- The rear half of a toy robot's hollow left arm, with its half of the shoulder pivot. The front half meets it in the plane through the shoulder axis.
- Datum, arm hanging: x from the robot's centre plane, z from the shoulder axis, mm.
- Body bearings: 10.2 bore at x 34 to 35.4; 15.2 bore at x 39.8 to 43. The body's side is at x 43.2.
- An O-ring, 12.5 × 1.5, at x 41.5 must give friction.
- Swing 90 degrees forward. The body's stops: a face 4.05 above the axis, from 9.75 behind it; another 4 ahead of the axis, 10.1 to 12.5 below it.
- Front half: 4.6 bosses for 2.3 screws at (64, 5) and (66.5, -33.5).
- Hand: a 13 × 10.6 waist at x 61.6, z -46.2, under a 16 × 14 flange.
- Shoulder cap: two 2.2 pegs from above, at x 50 and 58.
- Two 0.8 wires pass from body to hand.
- A child pulls 30 N at the fingertips, 75 below the axis. 100,000 a year.

Splitting the pivot along with the arm lets one ABS moulding carry shell, bearing and stop, with no separate shaft to lose.

The half stub is 15 mm across with an 8 mm bore for the wires, stepping down to 10 and 5 mm at its inner end. An 18.5 mm flange sits just inside the outer bearing, so a pull cannot draw the arm out. The ring's groove is 12.7 mm: in a 15.2 mm bore that squeezes the cord from 1.5 to 1.25 mm.

The lug, 3.5 by 8 mm, reaches 12.5 mm from the axis. A 30 N push at the fingertips puts 30 × 75 / 11 = 205 N on it, about 20 MPa at its root.

Walls are 1.6 mm, but 3 mm where the stub joins, since the whole pull passes there. That face looks at the body, so a sink mark stays hidden. Two wells centre the front half's bosses and sink the screw heads. The wrist opening leaves 0.2 mm round the hand's waist and traps its flange.

The part in FreeCAD (millimetres):

```python
"""Arm rear left."""

import math
import FreeCAD as App
import Part
from FreeCAD import Vector

WALL = 1.6
DRAFT = 1.5
PIN_DRAFT = 0.7
PLAY = 0.2
LIP_STEP = 0.68  # how deep under the skin the wells and the root wall end
PAST = 1.5  # a lofted half runs this far past the seam until it is trimmed


def beside(n, *rows):
    """Rows (z, from x, to x, depth[, slope across]) of a body to one side."""
    return tuple((*row[:4], n, row[4] if len(row) > 4 else 0) for row in rows)


ARM_ROOT_X, WRIST_X, WRIST_Z = 43.7, 61.6, -47
SHOULDER = beside(3.5, (-20.5, 33, 50, 3), (-18, 33, 54, 9), (-13.5, 33, 62, 13), (-10, 33, 70, 14.6), (-5, 33, 74.4, 15.7), (3, 33, 75, 16, 0.02), (10, 33, 74.6, 14.6, 0.08),
                  (16, 33, 72.8, 11, 0.13), (19.5, 33, 69.5, 6.5, 0.15), (20.8, 33, 65, 2.5, 0.15))
UPPER_ARM = beside(3, (-29, 50.6, 73.4, 10.9), (-3, 48.6, 73.7, 12))
FOREARM = beside(2.8, (-45, 52.5, 70.5, 8.5), (-43.5, 50.2, 72.6, 10.8), (-39, 48.4, 73.6, 12.3), (-32, 47, 74.4, 13.3), (-26, 48, 75.1, 13.3), (-23.5, 49.6, 74.6, 12.5), (-21.5, 52.5, 71.5, 9.5))
CUFF = beside(2.3, (WRIST_Z, 52, 71.2, 9.2), (-46.2, 51.3, 71.9, 9.9), (-41, 51.3, 71.9, 9.9))
ELBOW_DISC_Z = -27.5
ELBOW_DISC_D = 10
ELBOW_DISC_X = 75.8
CAP = ((40, 13.5, 0.2), (58, 15, 0.6), (66, 17.5), (66, 30), (40, 30))
CAP_SUNK = 1.1
CLEAR_D = 2.6
HEAD_ROOM_D = 5.2
BOSS_D = 4.6
WELL_WALL = 1.2
PILOT_SINK = 1.0
ARM_SCREWS = ((64, 5, 0), (66.5, -33.5, 0))
PEG_HOLE_D = 2.35
CAP_PEGS = (50, 58)
WRIST_WAIST = ((-48.5, 7.7), (-47.4, 7.4), (-46.8, 6.65), (-46.2, 6.5), (-45.6, 6.65), (-45.1, 7.2), (-44.3, 7.5))  # z and half width; it blends into palm and flange
WRIST_HOLE = beside(2, *((z, WRIST_X - half - PLAY, WRIST_X + half + PLAY, half + PLAY - 1.2) for z, half in WRIST_WAIST))
STUB_D, STUB_BORE, STUB_FLANGE_D, STUB_END_X = 15, 8, 18.5, 33
TAIL_D, TAIL_BORE = 10, 5  # the pivot's inner end
ROOT_WALL = 3  # the arm's wall that carries the pivot
FLANGE_X = (38, 39.5)
RING_X = 41.5
RING_GROOVE_D = 12.7
LUG_X = 35.7
LUG_R = 12.5
LUG_HALF = 4


def running(steps):
    """The running total of the steps, from 0."""
    run = [0]
    for step in steps:
        run.append(run[-1] + step)
    return run


def stretch_at(run, s):
    """The index of the stretch that holds the distance s."""
    return max(k for k in range(len(run) - 1) if run[k] <= s)


def evenly(points, run, count):
    """Points at even steps along a polyline."""
    out = []
    for i in range(count + 1):
        s = run[-1] * i / count
        k = stretch_at(run, s)
        out.append([a + (b - a) * (s - run[k]) / (run[k + 1] - run[k]) for a, b in zip(points[k], points[k + 1])])
    return out


def row_step(a, b):
    """The distance along the outline from one row to the next."""
    return math.hypot(b[0] - a[0], max(abs(v - u) for u, v in zip(a[1:4], b[1:4])))


def faired(rows, count=300):
    """Many rows on curves that pass through the given ones and never overshoot them."""
    steps = [row_step(a, b) for a, b in zip(rows, rows[1:])]
    rates = [[(v - u) / h for u, v in zip(a, b)] for a, b, h in zip(rows, rows[1:], steps)]
    slopes = [rates[0], *([2 * p * q / (p + q) if p * q > 0 else 0 for p, q in zip(a, b)] for a, b in zip(rates, rates[1:])), rates[-1]]
    starts, out = running(steps), []
    for i in range(count + 1):
        s = starts[-1] * i / count
        k = stretch_at(starts, s)
        t, h = (s - starts[k]) / steps[k], steps[k]
        out.append([(1 + 2 * t) * (1 - t) ** 2 * a + t * (1 - t) ** 2 * h * p + t * t * (3 - 2 * t) * b + t * t * (t - 1) * h * q for a, b, p, q in zip(rows[k], rows[k + 1], slopes[k], slopes[k + 1])])
    return out


def walled(fine, wall):
    """The rows that lie a wall further in."""
    out = []
    low, high = fine[0][0] + wall, fine[-1][0] - wall
    for row in fine[::2]:
        z = low + (high - low) * (row[0] - fine[0][0]) / (fine[-1][0] - fine[0][0])
        near = [(r, math.sqrt(max(wall ** 2 - (r[0] - z) ** 2, 0))) for r in fine if abs(r[0] - z) <= wall + 1e-6]
        x0, x1, depth = (sign * min(sign * r[i] - rise for r, rise in near) for i, sign in ((1, -1), (2, 1), (3, 1)))
        if x1 - x0 > 1.8 and depth > 0.3:
            out.append([z, x0, x1, depth, *row[4:]])
    return out


def stations(fine, count):
    """The rows to loft through, at even steps along the outline: a loft through few or uneven ones bulges."""
    return evenly(fine, running(row_step(a, b) for a, b in zip(fine, fine[1:])), count)


def unit_outline(n):
    """Thirteen evenly spaced points on half a superellipse of size 1, and their spacing."""
    fine = [(math.copysign(abs(math.cos(t)) ** (2 / n), math.cos(t)), round(math.sin(t), 12) ** (2 / n)) for t in (k * math.pi / 400 for k in range(401))]
    run = running(math.dist(a, b) for a, b in zip(fine, fine[1:]))
    return evenly(fine, run, 12), run[-1] / 12


def spline(points, ways):
    """A cubic spline that passes a point at each whole parameter, with the given derivatives at its ends."""
    last = len(points) - 1
    factors, terms = [0.0], [ways[0]]
    for i in range(1, last):
        factors.append(1 / (4 - factors[-1]))
        terms.append(((points[i + 1] - points[i - 1]) * 3 - terms[-1]) * factors[-1])
    slopes = [ways[1]]
    for factor, term in zip(reversed(factors), reversed(terms)):
        slopes.append(term - slopes[-1] * factor)
    slopes = slopes[::-1]
    poles = [points[0], points[0] + ways[0] * (1 / 3)]
    for i in range(1, last):
        poles.append(points[i] * 2 - points[i + 1] + (slopes[i] * 2 + slopes[i + 1]) * (1 / 3))
    poles += [points[-1] - ways[1] * (1 / 3), points[-1]]
    curve = Part.BSplineCurve()
    curve.buildFromPolesMultsKnots(poles, [4] + [1] * (last - 1) + [4], [float(k) for k in range(last + 1)], False, 3)
    return curve.toShape()


def half_section(row, drop):
    """One half of a body's outline at a row. It leans in from the seam for draft, and drops by so much for each millimetre of depth."""
    z, x0, x1, depth, n, tilt = row
    depth, half = depth + PAST, (x1 - x0) / 2
    unit, step = unit_outline(round(n, 2))
    lean = min(math.tan(math.radians(DRAFT)) * depth, 0.4 * half)
    points = [Vector(x0 + half + x, y, z + tilt * x - drop * y) for x, y in (((half - lean * v) * u, depth * v - PAST) for u, v in unit)]
    ways = [Vector(-lean, way * depth, -tilt * lean - way * drop * depth) * step for way in (1, -1)]
    return Part.Wire([spline(points, ways), Part.LineSegment(points[-1], points[0]).toShape()])


def form(rows, wall=0.0):
    """The rear half of a smooth body; with a wall, the room in it."""
    fine, middle, half = faired(rows), (rows[-1][0] + rows[0][0]) / 2, (rows[-1][0] - rows[0][0]) / 2
    through = stations(walled(fine, wall) if wall else fine, 24 if len(rows) > 2 else 1)
    sections = [half_section(row, math.tan(math.radians(DRAFT)) * (row[0] - middle) / half) for row in through]
    return Part.makeLoft(sections, True, False, False, 8)


def block(x0, x1, y0, y1, z0, z1):
    return Part.makeBox(x1 - x0, y1 - y0, z1 - z0, Vector(x0, y0, z0))


def normal(a, b, bow, way):
    """The outward direction at the end (way 1) or the start (way -1) of a line or arc."""
    turn = math.atan2(b.y - a.y, b.x - a.x) - math.pi / 2 + way * 2 * math.atan(2 * bow / (b - a).Length)
    return Vector(math.cos(turn), math.sin(turn), 0)


def grown(corners, grow):
    """The corners of an outline that lies so much further out."""
    ends = [(Vector(a[0], a[1], 0), Vector(b[0], b[1], 0), a[2] if len(a) > 2 else 0) for a, b in zip(corners, corners[1:] + corners[:1])]
    normals = [(normal(*ends[k - 1], 1), normal(*ends[k], -1)) for k in range(len(ends))]
    points = [end[0] + (m + n) * (grow / (1 + m.dot(n))) for end, (m, n) in zip(ends, normals)]
    radii = [bow and (b - a).Length ** 2 / 8 / bow + bow / 2 + grow for a, b, bow in ends]
    return [(p.x, p.y, r and r - math.sqrt(r ** 2 - (q - p).Length ** 2 / 4)) for p, q, r in zip(points, points[1:] + points[:1], radii)]


def outline(corners, y, grow=0.0):
    """A wire of lines and arcs in x and z, at depth y."""
    corners, edges = grown(corners, grow), []
    for (x0, z0, bow), (x1, z1, _) in zip(corners, corners[1:] + corners[:1]):
        a, b = Vector(x0, y, z0), Vector(x1, y, z1)
        if bow:
            out = Vector(z1 - z0, 0, x0 - x1)
            out.normalize()
            edges.append(Part.Arc(a, (a + b) * 0.5 + out * bow, b).toShape())
        else:
            edges.append(Part.LineSegment(a, b).toShape())
    return Part.Wire(edges)


def prism(corners, y0, y1, grow=0.0, draft=DRAFT):
    """An outline in x and z, drawn from y0 to y1; it narrows on the way by the draft."""
    less = abs(y1 - y0) * math.tan(math.radians(draft))
    return Part.makeLoft([outline(corners, y0, grow), outline(corners, y1, grow - less)], True, True)


def box_corners(x0, x1, z0, z1):
    return (x0, z0), (x1, z0), (x1, z1), (x0, z1)


def rod(start, end, d, draft=0.0):
    """A round pin of diameter d at its start, which widens by the draft toward its end."""
    way = end - start
    if draft:
        return Part.makeCone(d / 2, d / 2 + way.Length * math.tan(math.radians(draft)), way.Length, start, way)
    return Part.makeCylinder(d / 2, way.Length, start, way)


def rod_y(x, z, y0, y1, d, draft=0.0):
    return rod(Vector(x, y0, z), Vector(x, y1, z), d, draft)


def rod_z(x, y, z0, z1, d, draft=0.0):
    return rod(Vector(x, y, z0), Vector(x, y, z1), d, draft)


def spun(profile, z=0.0):
    """A profile (x, radius) turned about a line along x at height z."""
    points = [(profile[0][0], 0), *profile, (profile[-1][0], 0), (profile[0][0], 0)]
    face = Part.Face(Part.makePolygon([Vector(x, 0, z + r) for x, r in points]))
    return face.revolve(Vector(0, 0, z), Vector(1, 0, 0), 360)


def beyond_x(x, draft):
    """All that lies further out than x, behind a face that leans outward with depth by the draft."""
    lean = math.tan(math.radians(draft))
    points = [Vector(x - 3 * lean, -3, -100), Vector(x + 60 * lean, 60, -100), Vector(100, 60, -100), Vector(100, -3, -100)]
    return Part.Face(Part.makePolygon(points + points[:1])).extrude(Vector(0, 0, 400))


def other_side():
    return block(-100, 100, -60, 0, -100, 300)


def clipped(features, hull):
    """Bosses and ribs, ended inside the shell's wall."""
    outside = block(-100, 100, 1, 60, -100, 300).cut(hull)
    return [max(feature.cut(outside).Solids, key=lambda s: s.Volume) for feature in features]


def wells(screws):
    return [rod_y(x, z, y - PILOT_SINK, 50, HEAD_ROOM_D + 2 * WELL_WALL - 0.2, PIN_DRAFT) for x, z, y in screws]


def well_bores(screws):
    """Room for head and driver, the screw's hole, and the socket that centres the boss."""
    return [cut for x, z, y in screws for cut in (rod_y(x, z, y + WALL, 50, HEAD_ROOM_D, PIN_DRAFT), rod_y(x, z, y - 0.5, y + 2 * WALL, CLEAR_D), rod_y(x, z, y, y - 2 * PILOT_SINK, BOSS_D + 0.2, 8))]


def cap_field(grow):
    return prism(CAP, -2, 30, grow, -1)


def arm_hull(wall):
    hull = form(SHOULDER, wall)
    for rows in (UPPER_ARM, FOREARM, CUFF):
        hull = hull.fuse(form(rows, wall))
    hull = hull.common(beyond_x(ARM_ROOT_X + wall, 1))
    hull = hull.cut(cap_field(wall + PLAY / 2).cut(form(SHOULDER, wall + CAP_SUNK)))
    if not wall:
        r = ELBOW_DISC_D / 2
        hull = hull.fuse(spun(((ELBOW_DISC_X - 4, r), (ELBOW_DISC_X - 0.8, r - 0.2), (ELBOW_DISC_X - 0.2, r - 1), (ELBOW_DISC_X, 1)), ELBOW_DISC_Z))
    return hull.Solids[0]


def shell():
    """A hollow half with a plain seam."""
    return arm_hull(0).cut(other_side()).cut(arm_hull(WALL))


def stub():
    """The hollow pivot with its flange and the groove for the friction ring."""
    r, groove, flange, tail = STUB_D / 2, RING_GROOVE_D / 2, STUB_FLANGE_D / 2, TAIL_D / 2
    return spun(((STUB_END_X, tail - 0.4), (STUB_END_X + 0.4, tail), (LUG_X - 0.05, tail), (LUG_X + 0.05, r), (FLANGE_X[0] - 0.05, r), (FLANGE_X[0] + 0.1, flange), (FLANGE_X[1] - 0.1, flange), (FLANGE_X[1], r),
                 (RING_X - 1.1, r), (RING_X - 1, groove + 0.4), (RING_X - 0.6, groove), (RING_X + 0.6, groove), (RING_X + 1, groove + 0.4), (RING_X + 1.1, r), (ARM_ROOT_X + 1.2, r)))


def root_wall(hull):
    """The thickened wall at the pivot's root; it faces the body, where a sink mark is hidden."""
    return prism(box_corners(ARM_ROOT_X, ARM_ROOT_X + ROOT_WALL, -25, 25), 0, 20, 0, -1).common(hull).Solids[0]


def arm_openings():
    way = spun(((STUB_END_X - 1, TAIL_BORE / 2), (LUG_X + 0.5, TAIL_BORE / 2), (LUG_X + 2, STUB_BORE / 2), (ARM_ROOT_X + 4, STUB_BORE / 2)))
    return [way, form(WRIST_HOLE), *(rod_z(x, 0, 13, 26, PEG_HOLE_D) for x in CAP_PEGS)]


def make_arm_rear_left():
    under_skin = arm_hull(LIP_STEP)
    arm = shell()
    arm = arm.fuse(root_wall(under_skin))
    arm = arm.fuse(stub().cut(other_side()))
    arm = arm.fuse(prism(box_corners(LUG_X + 0.15, FLANGE_X[1] - 0.15, -LUG_HALF, LUG_HALF), STUB_D / 2 - 2, LUG_R, 0.05, 0.6))
    for well in clipped(wells(ARM_SCREWS), under_skin):
        arm = arm.fuse(well)
    for opening in [*well_bores(ARM_SCREWS), *arm_openings()]:
        arm = arm.cut(opening)
    return arm.removeSplitter()


result = make_arm_rear_left()
Part.show(result)
```
